The housing of a 1.5 kW frameless motor, bolted to a flange beside a vehicle's wheel. Measure from the mounting face, positive toward the tail.

The flange has a 64 mm recess, 7 deep, and four M5 threads on a 122 circle. A 6003 bearing (35 x 10) sits from -4 to 6. The steel stator, 94.09 across, lies from 18 to 63 and is fitted hot. Its windings, 86 across, reach 10 mm beyond each end. The stack has a groove 5 wide and 3 deep in its outside, for a 5 x 12 dowel at 40.5. At 70 mm an end bell closes the housing, with a 93.96 spigot 6.8 long and four M4 screws on 102, turned 10° from the M5 ones.

Torque is 4.8 N m, 12 at peak. Some 170 W of heat must get out, with the winding near 125 °C. A wheel rim with a 136 mm opening slides over the motor. 600 a year.

Heat asks for aluminium: the stator sits directly in a 9 mm wall of 6061, which leads its loss to the skin and the flange. At 600 a year the housing is turned from bar, with stator seat and bearing seat in one chucking so that the rotor runs true.

The 94 mm bore is 0.09 smaller than the stack. Aluminium grows faster than steel, and an 85 K rise takes away 94 × 11e-6 × 85 = 0.088 mm, nearly the whole grip. So a radial hole through the wall takes the dowel that keys the stack at any temperature.

The bearing sits partly inside the mounting spigot, which saves length. A 90 mm chamber in front of the stack leaves the windings 2 mm clear all round.

The body is 112 mm across. That leaves room for M4 threads in the wall, and for the M5 heads on the 132 mm flange, which passes the rim.

CAD program (CadQuery, mm):

```python
"""Motor housing."""

import math
import cadquery as cq

SLIP = 0.04  # off a spigot's diameter
TIGHT = 0.02  # off a hole's diameter round a pressed dowel or outer ring, N7
LEAD = 0.5  # lead-in chamfer
PITCH = {3: 0.5, 4: 0.7, 5: 0.8, 6: 1, 8: 1.25, 10: 1.5}
CORE = {3: 2.5, 4: 3.3, 5: 4.2, 6: 5, 8: 6.8, 10: 8.5}
CLEAR = {3: 3.4, 4: 4.5, 5: 5.5, 6: 6.6, 8: 9, 10: 11}
BEARING = {6003: (17, 35, 10), 6004: (20, 42, 12), "NJ205": (25, 52, 15), 6901: (12, 24, 6), 32912: (60, 85, 17)}
FLANGE_D, FLANGE_T, FLANGE_PCD, MOTOR_PILOT = 132, 8, 122, (64, 6)
MOTOR_D = 112
MOTOR_X = 50
BELL_X = 120
SHAFT_HOLE, MOTOR_WALL_X = 26, 56
STATOR_D = 94
STATOR_X = (68, 113)
STATOR_RIM = 2
STATOR_PIN = (5, 12)
BELL_PCD = 102
BELL_TURN = 10


def polar(r, angle):
    return r * math.cos(math.radians(angle)), r * math.sin(math.radians(angle))


def bolt_circle(pcd, count, start=0):
    return [polar(pcd / 2, start + k * 360 / count) for k in range(count)]


def facing_up(z):
    return cq.Workplane("XY", origin=(0, 0, z))


def half_section(*corners):
    """Section of a turned piece, from corners (diameter, z) or (diameter, z, chamfer)."""
    at, points = [cq.Vector(c[0] / 2, c[1]) for c in corners], []
    for k, corner in enumerate(corners):
        sides = (at[k - 1], at[(k + 1) % len(at)])
        points += [at[k] + (side - at[k]).normalized() * corner[2] for side in sides] if len(corner) > 2 else [at[k]]
    return cq.Workplane("XZ").polyline(points).close()


def drill_depth(m, thread):
    return thread + math.ceil(2.5 * PITCH[m])


MOTOR_SCREWS = bolt_circle(FLANGE_PCD, 4, 45)


def motor_z(x):
    """Turns x, counted along the axle from the middle of the tyre, into the housing's own z: 0 on the mounting face, positive toward the tail."""
    return x - MOTOR_X


BELL_SCREWS = bolt_circle(BELL_PCD, 4, 45 + BELL_TURN)
BELL_THREAD = 10
STATOR_PIN_Z = motor_z(sum(STATOR_X) / 2)

(pilot, reach), bearing, room = MOTOR_PILOT, BEARING[6003], STATOR_D - 2 * STATOR_RIM
wall, seat, end = map(motor_z, (MOTOR_WALL_X, STATOR_X[0], BELL_X))
housing = half_section(
    (SHAFT_HOLE, -reach), (pilot - SLIP, -reach, LEAD), (pilot - SLIP, 0), (FLANGE_D, 0, LEAD), (FLANGE_D, FLANGE_T, LEAD), (MOTOR_D, FLANGE_T), (MOTOR_D, end, LEAD),
    (STATOR_D, end, 0.8), (STATOR_D, seat), (room, seat), (room, wall), (bearing[1], wall, LEAD), (bearing[1], wall - bearing[2]), (SHAFT_HOLE, wall - bearing[2]),
).revolve(360, (0, 0), (0, 1))
housing = housing.copyWorkplane(facing_up(FLANGE_T)).pushPoints(MOTOR_SCREWS).hole(CLEAR[5], FLANGE_T)
housing = housing.copyWorkplane(facing_up(end)).pushPoints(BELL_SCREWS).hole(4, BELL_THREAD)
housing = housing.copyWorkplane(facing_up(end)).pushPoints(BELL_SCREWS).hole(CORE[4], drill_depth(4, BELL_THREAD))
housing = (
    housing.copyWorkplane(cq.Workplane("YZ", origin=(MOTOR_D / 2, 0, STATOR_PIN_Z)))
    .pushPoints([(0, 0)])
    .hole(STATOR_PIN[0] - TIGHT, MOTOR_D / 4)
)

result = housing
```
